In the clamps of a robot's gripper, a piston rod swings a jaw through a pair of links, one on either side.
- The rod's tongue and the jaw are both 15 mm thick, with 10.05 mm holes that turn on 10 mm pins, 28 mm long. The pins stand 50 mm apart.
- The clamp's side plates are 31.5 mm apart, centred on the jaw.
- The rod widens to 25 mm from 13 mm above its pin.
- A spacer of 13 mm radius sits beside the jaw, 35 mm from the lower pin.
- The cylinder pushes with 1,870 N, and the links lean up to 13°.
- The pins need no other retainer.
- 16,000 links a year.

Each link takes half the push: 1,870 / cos 13° / 2 = 960 N. That is little, so plain S355 plate does, cut by laser and then reamed.

At 6 mm thick, the pair with the 15 mm tongue and 0.5 mm of play on each side comes to 28 mm, exactly the pins' length. That leaves 1.75 mm to each side plate. The load presses on the pins with 960 / (10 × 6) = 16 MPa.

The ends have a radius of 11 mm. They pass under the rod's wide part with 2 mm to spare, and leave 6 mm of wall round each hole.

Both holes are reamed to 9.98 mm, 50 mm apart. The pins press into the links and turn in the tongue and the jaw, so no circlips are needed in the narrow gap. Both ends are alike, so a link fits either way round.

CAD program (build123d, mm):

```python
"""Clamp link."""

import math
from build123d import *

DRILL_POINT = 140
JIG_POINT = 118
LINK_THICK = 6
LINK_LENGTH = 50
WAYS = {"+X": (1, 0, 0), "-X": (-1, 0, 0), "+Y": (0, 1, 0), "-Y": (0, -1, 0), "+Z": (0, 0, 1), "-Z": (0, 0, -1)}


def face(way, x=0, y=0, z=0):
    """The plane through a point that looks that way."""
    return Plane((x, y, z), x_dir=(0, 1, 0) if "X" in way else (1, 0, 0), z_dir=WAYS[way])


def polar(radius, angle):
    return radius * math.cos(math.radians(angle)), radius * math.sin(math.radians(angle))


def rounded(points):
    """A polygon; a third number rounds that corner."""
    edges, ends = [], []
    for before, here, after in zip([points[-1], *points], points, [*points[1:], points[0]]):
        c = Vector(*here[:2])
        a, b = (Vector(*before[:2]) - c).normalized(), (Vector(*after[:2]) - c).normalized()
        r, half = here[2] if len(here) > 2 else 0, math.acos(max(-1, a.dot(b))) / 2
        ends.append((c + a * (r / math.tan(half)), c + (a + b).normalized() * (r / math.sin(half) - r), c + b * (r / math.tan(half))) if r else (c, None, c))
    for (start, middle, end), following in zip(ends, [*ends[1:], ends[0]]):
        if middle is not None:
            edges.append(Edge.make_three_point_arc(start, middle, end))
        if (following[0] - end).length > 1e-6:
            edges.append(Edge.make_line(end, following[0]))
    sketch = Face(Wire(edges))
    return sketch if sketch.normal_at().Z > 0 else rounded(points[::-1])


def belt(circles):
    """The outline of a belt laid anticlockwise round circles (x, y, radius); a negative radius lies outside it."""
    runs, edges = [], []
    for (x0, y0, r0), (x1, y1, r1) in zip(circles, [*circles[1:], circles[0]]):
        runs.append(math.degrees(math.atan2(y1 - y0, x1 - x0) - math.acos((r0 - r1) / math.hypot(x1 - x0, y1 - y0))))
    for k, (x, y, r) in enumerate(circles):
        sweep = (runs[k] - runs[k - 1]) % 360 - 360 * (r < 0)
        arc = [Vector(x, y) + Vector(*polar(r, runs[k - 1] + sweep * f)) for f in (0, 0.5, 1)]
        x1, y1, r1 = circles[(k + 1) % len(circles)]
        edges += [Edge.make_three_point_arc(*arc), Edge.make_line(arc[2], Vector(x1, y1) + Vector(*polar(r1, runs[k])))]
    return Face(Wire(edges))


def spun(points, plane=Plane.XY):
    """A section (radius, height) revolved about the plane's normal."""
    return plane.location * Solid.revolve(Plane.XZ * rounded(points), 360, Axis.Z)


def note(piece, kind, **sizes):
    """Enters a machined feature in the piece's feature list, from which its programs are written."""
    piece.features = [*getattr(piece, "features", []), dict(kind=kind, **sizes)]


def finished(piece):
    solid = piece.part
    solid.features = getattr(piece, "features", [])
    return solid


def holes(piece, plane, points, diameter, depth, blind=False, tap=0, ream=False, sink=None, over=0, spare=2, jig=False, lead=0):
    """Drilled holes. tap: the pitch of a thread of that diameter; sink: (diameter, depth) of a counterbore; over: metal above the plane;
    spare: how much deeper the drill goes than the reamer, which in a jig goes as deep; lead: the countersink at the mouth."""
    r, core = diameter / 2, (diameter - tap - 0.2 * ream) / 2
    drilled = depth + blind * (3 * tap + spare * (ream and not jig))
    mouth = [(sink[0] / 2, over), (sink[0] / 2, -sink[1]), (r, -sink[1])] if sink else [(r + lead, 0), (r, -lead)] if lead else [(r, over)]
    section = [(0, over), *mouth, (r, -depth)]
    if drilled > depth:
        section += [(core, -depth), (core, -drilled)]
    tool = spun([*section, (0, -drilled - blind * core / math.tan(math.radians((JIG_POINT if jig else DRILL_POINT) / 2)))])
    add([plane.location * Pos(*point) * tool for point in points], mode=Mode.SUBTRACT)
    note(piece, "holes", plane=plane, points=points, d=diameter, depth=depth, drilled=drilled, blind=blind, tap=tap, ream=ream, sink=sink, over=over, lead=lead)


def plate(piece, sketch, thickness, cutouts=()):
    """A flat blank on z = 0."""
    blank = sketch.cut(*cutouts).faces()[0] if cutouts else sketch
    extrude(blank, thickness, dir=(0, 0, 1))
    note(piece, "plate", blank=blank, thickness=thickness)


with BuildPart() as link:
    plate(link, belt([(0, 0, 11), (LINK_LENGTH, 0, 11)]), LINK_THICK)
    holes(link, face("+Z", z=LINK_THICK), [(0, 0), (LINK_LENGTH, 0)], 9.98, LINK_THICK, ream=True)

result = finished(link)
```
